- Presents a pod's connectors and circuit breakers to a mechanic at an open bay.
- Datum: a point on the flat wall behind it. The wall has four M4 threads, 161 mm to each side and 60 mm up and down.
- Room on the wall: 360 mm long, 200 mm high.
- It carries eight receptacles (20 mm thread, plugs 28 mm across), two breakers (12 mm thread, 20 mm square and 30 mm deep behind the panel), and a breaker block of 162 x 32 x 30 mm with seven 8 mm buttons at 20 mm pitch and two M4 threads 150 mm apart.
- On the wall behind it, level with the datum and seen from the front, sit a contactor, 44 mm long and 40 mm high, its middle 55 mm to the left, and a data switch, 100 mm long and 22 mm high, its middle 57 mm to the right.
- Load: 0.92 kg of fittings and plugs at 18 g, 162 N, factor included; plugs pulled by hand.
- Four a year.

The panel must stand off the wall far enough for two layers of equipment. Data switch and breaker block need 22 + 30 mm, and the sheet 3 mm; a stand-off of 66 mm leaves 11 mm for wires. The 40 mm contactor fits in the gap between the breakers and the block.

A hat section gives this from one sheet: a face of 290 x 180 mm, two legs and two 22 mm feet on the wall's threads. It is 3 mm 5052-H32, which bends at 3 mm inside radius. Every opening is a round hole.

The receptacles stand in two rows of four at 70 mm pitch, so 42 mm remains between 28 mm plugs for fingers. All breakers lie in one row between them, where they can be reached with every plug in place.

The part in build123d (millimetres):

```python
"""Connector panel. From the datum on the wall, x runs to the right as seen from the front, y out from the wall and z down.

PANEL_Y is the datum's station along the pod; the holes' stations are counted from it.
"""

from collections import namedtuple
from functools import cache
from math import cos, radians, sin
from build123d import *

PANEL_Y, PANEL_LENGTH, PANEL_HEIGHT, PANEL_STAND, PANEL_FOOT, PANEL_SHEET = 1695, 290, 180, 66, 22, 3
Bore = namedtuple("Bore", "at along d depth tap tap_depth sink ream fine", defaults=(0, 0, 0, False, 0))
Fold = namedtuple("Fold", "t start heading steps")  # a sheet's middle line: flats as lengths, bends as (radius, degrees to the left)
Y = Vector(0, 1, 0)
SIDES = (1, -1)


def polar(r, angle, z=0.0):
    return Vector(r * cos(radians(angle)), r * sin(radians(angle)), z)


def spread(first, last, count):
    return [first + (last - first) * k / (count - 1) for k in range(count)]


def through(at, along, d, thickness, sink=0, ream=False):
    return Bore(Vector(at), along, d, thickness + 0.3 * d + 1.5, sink=sink, ream=ream)


def seat(bore, lift=0.0):
    """The place of a fastener at the mouth of a hole."""
    return Plane(bore.at - bore.along * lift, z_dir=-bore.along).location


@cache
def cutter(d, depth, tap, tap_depth, sink):
    mouth = (tap or d) / 2
    side = [(sink / 2 - 0.05, 0.5), (sink / 2 - 0.05, -0.05), (mouth, mouth - sink / 2)] if sink else [(mouth, 0.5)]
    side += [(mouth, -tap_depth), (d / 2, -tap_depth)] if tap else []
    outline = [(0, 0.5), *side, (d / 2, 0.3 * d - depth), (0, -depth)]
    return Solid.revolve(Face(Wire.make_polygon([polar(r, 37, z) for r, z in outline])), 360, Axis.Z)


def drill(bores):
    """Cuts the holes in the part being built."""
    if bores:
        add([cutter(*bore[2:7]).moved(seat(bore)) for bore in bores], mode=Mode.SUBTRACT)


def walk(fold, side=0.0):
    """Start, middle and end of each flat and bend, side to the left of the sheet's middle."""
    at, heading, runs = Vector(fold.start), fold.heading, []
    for step in fold.steps:
        radius, turn = step if isinstance(step, tuple) else (0, 0)
        inward = heading + (90 if turn > 0 else -90)
        spots = [at + (polar(radius, inward) - polar(radius, inward + turn * f) if turn else polar(step * f, heading)) for f in (0, 0.5, 1)]
        runs.append([spot + polar(side, heading + turn * f + 90) for spot, f in zip(spots, (0, 0.5, 1))])
        at, heading = spots[-1], heading + turn
    return runs


def folded(fold):
    """The section of a bent or rolled sheet."""
    left, right = walk(fold, fold.t / 2), walk(fold, -fold.t / 2)
    with BuildSketch(mode=Mode.PRIVATE) as section:
        with BuildLine():
            for step, (start, middle, end) in zip(2 * list(fold.steps), left + right):
                if isinstance(step, tuple):
                    ThreePointArc(start, middle, end)
                else:
                    Line(start, end)
            Line(left[0][0], right[0][0])
            Line(left[-1][2], right[-1][2])
        make_face()
    return section.sketch


PANEL_FOOT_SCREWS = [(PANEL_Y + side * (PANEL_LENGTH / 2 + PANEL_FOOT - 6), z) for side in SIDES for z in (-60, 60)]
PANEL_BEND = 1.5 * PANEL_SHEET
PANEL_LEG = (PANEL_FOOT, (PANEL_BEND, 90), PANEL_STAND - 4 * PANEL_SHEET, (PANEL_BEND, -90))
PANEL_FOLD = Fold(PANEL_SHEET, (-PANEL_LENGTH / 2 - PANEL_SHEET - PANEL_FOOT, PANEL_SHEET / 2), 0, (*PANEL_LEG, PANEL_LENGTH - 4 * PANEL_SHEET, *reversed(PANEL_LEG)))
RECEPTACLES = [(PANEL_Y + off, z) for z in (55, -55) for off in (-105, -35, 35, 105)]
BOARD_BREAKER_AT = (PANEL_Y - 128, 0)
BREAKER_AT = (PANEL_Y - 100, 0)
BUS_AT = (PANEL_Y + 57, 0)
BUS_BUTTONS, BUS_SCREWS = spread(-60, 60, 7), (-75, 75)


def panel_holes(d, spots, level=PANEL_STAND):
    return [through((y - PANEL_Y, level, -z), -Y, d, PANEL_SHEET) for y, z in spots]


CONNECTOR_PANEL_BORES = panel_holes(12.5, [BOARD_BREAKER_AT, BREAKER_AT]) + panel_holes(4.5, [(BUS_AT[0] + off, BUS_AT[1]) for off in BUS_SCREWS])

with BuildPart() as part:
    extrude(folded(PANEL_FOLD), PANEL_HEIGHT / 2, both=True)
    drill(panel_holes(20.5, RECEPTACLES) + panel_holes(10, [(BUS_AT[0] + off, BUS_AT[1]) for off in BUS_BUTTONS]) + panel_holes(5, PANEL_FOOT_SCREWS, PANEL_SHEET))
    drill(CONNECTOR_PANEL_BORES)

result = part.part
```
